Sixty floor coating robots a year each carry 80 L of epoxy base in an open-topped tank. Design its wrap-round body: two long sides and the floor. Flat end plates and a rim round the mouth are separate and get welded on. The rim hangs on two frame rails whose tops are the datum, level with the mouth, and whose inner faces are 443 mm apart. Along the rails there is 480 mm of room, end plates included. The floor may lie up to 480 mm below the datum. A drain socket with a 34 mm spigot is welded into the middle of the floor, and the thick resin should run to it. The filling weighs 1100 N. The tank meets resin and cleaning solvent, and must not rust.

A single bent sheet has no seam along the floor and leaves welding only at the ends, rim and drain. I choose 304 in 1.5 mm, laser cut. It resists resin and solvent and welds cleanly to the rim that carries the weight.

The body is 436 mm wide outside, which leaves 3.5 mm to each rail, and 450 mm long. The straight sides hold 433 × 440 × 450 mm = 86 L. The shallow sump brings this to about 88 L, so 80 L leaves room below the brim.

Four bends shape the floor. From each side it falls 25 mm over 178 mm, about 8°, to an 80 mm wide flat at 465 mm depth. Resin runs to that flat, where a 34.4 mm hole takes the drain's spigot. The flat itself is level along the tank, so some resin stays there as a film.

The part in FreeCAD (millimetres):

```python
"""Base tank. z is the height above the ground: the datum, the rails' tops, is at z = 1050. x runs across the rails and y along them, from the tank's middle."""

import math

import FreeCAD as App
import Part
from FreeCAD import Vector

SKIN = 1.5
TOP_Z = 1050
TANK_LENGTH = 450
TANK_HALF = 218
TANK_KNEE = 610
TANK_SUMP = 585
TANK_FLAT = 40


def outline(points):
    """A closed outline of (corner, radius); a radius of 0 leaves that corner sharp."""
    corners = []
    for i, (spot, radius) in enumerate(points):
        if not radius:
            corners.append((spot, None, spot))
            continue
        before = (points[i - 1][0] - spot).normalize()
        after = (points[(i + 1) % len(points)][0] - spot).normalize()
        angle = before.getAngle(after) / 2
        reach = radius / math.tan(angle)
        middle = spot + (before + after).normalize() * (radius / math.sin(angle) - radius)
        corners.append((spot + before * reach, middle, spot + after * reach))

    edges = []
    for (start, middle, end), following in zip(corners, corners[1:] + corners[:1]):
        if middle is not None:
            edges.append(Part.Arc(start, middle, end).toShape())
        edges.append(Part.LineSegment(end, following[0]).toShape())
    return Part.Face(Part.Wire(edges))


def folded(spots, thickness=SKIN):
    """The section of a folded sheet, which lies to the left of the line; all bends turn left, with the thickness as inside radius."""
    lefts = [Vector(0, -1, 0).cross(b - a).normalize() for a, b in zip(spots, spots[1:])]
    face, back = [], []
    for i, spot in enumerate(spots):
        before, after = lefts[max(i - 1, 0)], lefts[min(i, len(lefts) - 1)]
        bend = 0 < i < len(spots) - 1
        other = spot + (before + after) * (thickness / (1 + before.dot(after)))
        face.append((spot, 2 * thickness if bend else 0))
        back.append((other, thickness if bend else 0))
    return outline(face + back[::-1])


half = TANK_LENGTH / 2
right = [(TANK_FLAT, TANK_SUMP), (TANK_HALF, TANK_KNEE), (TANK_HALF, TOP_Z)]
line = [(-x, z) for x, z in right[::-1]] + right
tank = folded([Vector(x, -half, z) for x, z in line]).extrude(Vector(0, TANK_LENGTH, 0))
drain = Part.makeCylinder(34.4 / 2, SKIN, Vector(0, 0, TANK_SUMP))

result = tank.cut(drain)
Part.show(result)
```
